- Joins a laser scanner to the tool flange of a measuring robot.
- Datum: flange face. The flange has a 62 mm pilot, 5.5 mm high, a 50 mm cable bore, eight M4 threads on a 56 mm circle, the first at 22.5°, and a 4 mm pin on the same circle at 90°. Angles run anticlockwise, seen from the scanner.
- The scanner's seating face belongs 100 mm in front of the datum. Its spigot is 64 mm across and 20 mm long. Four radial M5 threads lie 10 mm behind that face, at 0, 90, 180 and 250°.
- The scanner weighs 2.8 kg, with its centre 220 mm from the datum.
- Its 7 mm cable comes through the flange.
- The scanner must return to the same angle after removal.
- Clean side of a workshop cell; 40 a year.

This is a short tube with a web, so I turn it from 6061-T6 bar, then drill, countersink and ream it.

A 62 mm recess, 5 mm deep, fits over the flange's pilot. As the pilot is 5.5 mm high, the web seats on the flange face and the rim stays clear. The web is 6 mm thick, with eight M4 holes and a 44 mm opening for the cable. A hole reamed to 4.03 mm fits the pin and fixes the angle.

The 64 mm bore suits the spigot and also passes the M4 heads, which reach out to 63 mm. Outside, the tube is 70 mm at the flange and widens to 74 mm. That gives the radial screws 5 mm of wall.

The scanner's weight makes 2.8 × 9.81 × 0.22 = 6 N m at the flange, less than 1 MPa in the 3 mm wall. The uneven fourth hole lets the scanner go on one way only. It doesn't fix the angle, though: plain M5 screws have 0.25 mm of play each way in their 5.5 mm holes, which would let the scanner turn by 0.4° either way. So the hole at 0° has a 90° countersink, 11 mm across, for a countersunk M5 × 12 screw that is tightened first and centres itself. The countersink takes 2.75 mm of the 5 mm wall. Its cone also sets the scanner lengthwise, so this hole is held to 10 ± 0.05 mm behind the seating face. The other three screws have button heads.

The model, in CadQuery:

```python
"""Scanner adapter. Z points to the scanner; the flange face, the brief's datum, lies at z = 100."""

import cadquery as cq

FLANGE = 100
TOOL_PILOT = 62
TOOL_CIRCLE = 56
ADAPTER_X, ADAPTER_D, ADAPTER_BORE, ADAPTER_SCREW_X = (95, 200), (70, 74), 64, 190
SCANNER_SCREW_ANGLES = (0, 90, 180, 250)  # one stands off the square, so that the scanner goes on one way only
CLEARANCE = {4: 4.5, 5: 5.5}
LEAD_IN = 0.5


def countersink(d, x, z):
    """A cone of 90 degrees, with its diameter at the plane."""
    return (
        cq.Workplane("XZ", origin=(x, 0, z))
        .polyline([(1, 0), (1, d / 2 + 1), (-d / 2, 0)])  # starts 1 mm outside the plane
        .close()
        .revolve(360, (0, 0), (1, 0))
    )


ADAPTER = [
    (TOOL_PILOT / 2, ADAPTER_X[0] + LEAD_IN),
    (TOOL_PILOT / 2 + LEAD_IN, ADAPTER_X[0]),
    (ADAPTER_D[0] / 2 - LEAD_IN, ADAPTER_X[0]),
    (ADAPTER_D[0] / 2, ADAPTER_X[0] + LEAD_IN),
    (ADAPTER_D[0] / 2, 150),
    (ADAPTER_D[1] / 2, 178),
    (ADAPTER_D[1] / 2, ADAPTER_X[1] - 1),
    (ADAPTER_D[1] / 2 - 1, ADAPTER_X[1]),
    (ADAPTER_BORE / 2 + LEAD_IN, ADAPTER_X[1]),
    (ADAPTER_BORE / 2, ADAPTER_X[1] - LEAD_IN),
    (ADAPTER_BORE / 2, FLANGE + 6),
    (22 + LEAD_IN, FLANGE + 6),
    (22, FLANGE + 6 - LEAD_IN),
    (22, FLANGE + LEAD_IN),
    (22 + LEAD_IN, FLANGE),
    (TOOL_PILOT / 2, FLANGE),
]

flange_plane = cq.Workplane("XY", origin=(0, 0, FLANGE))
ADAPTER_SCREWS = flange_plane.polarArray(TOOL_CIRCLE / 2, 22.5, 360, 8).circle(CLEARANCE[4] / 2).extrude(6)
ADAPTER_PIN = cq.Workplane("XY", origin=(0, TOOL_CIRCLE / 2, FLANGE)).circle(4.03 / 2).extrude(6)
ADAPTER_SIDE_SCREW = (
    cq.Workplane("YZ", origin=(ADAPTER_D[1] / 2 - 7, 0, ADAPTER_SCREW_X))
    .circle(CLEARANCE[5] / 2)
    .extrude(8)
)
ADAPTER_COUNTERSINK = countersink(11, ADAPTER_D[1] / 2, ADAPTER_SCREW_X)  # this screw is tightened first and fixes the scanner's angle

result = (
    cq.Workplane("XZ")
    .polyline(ADAPTER)
    .close()
    .revolve(360, (0, 0), (0, 1))
    .cut(ADAPTER_SCREWS)
    .cut(ADAPTER_PIN)
)
for angle in SCANNER_SCREW_ANGLES:
    result = result.cut(ADAPTER_SIDE_SCREW.rotate((0, 0, 0), (0, 0, 1), angle))
result = result.cut(ADAPTER_COUNTERSINK)
```
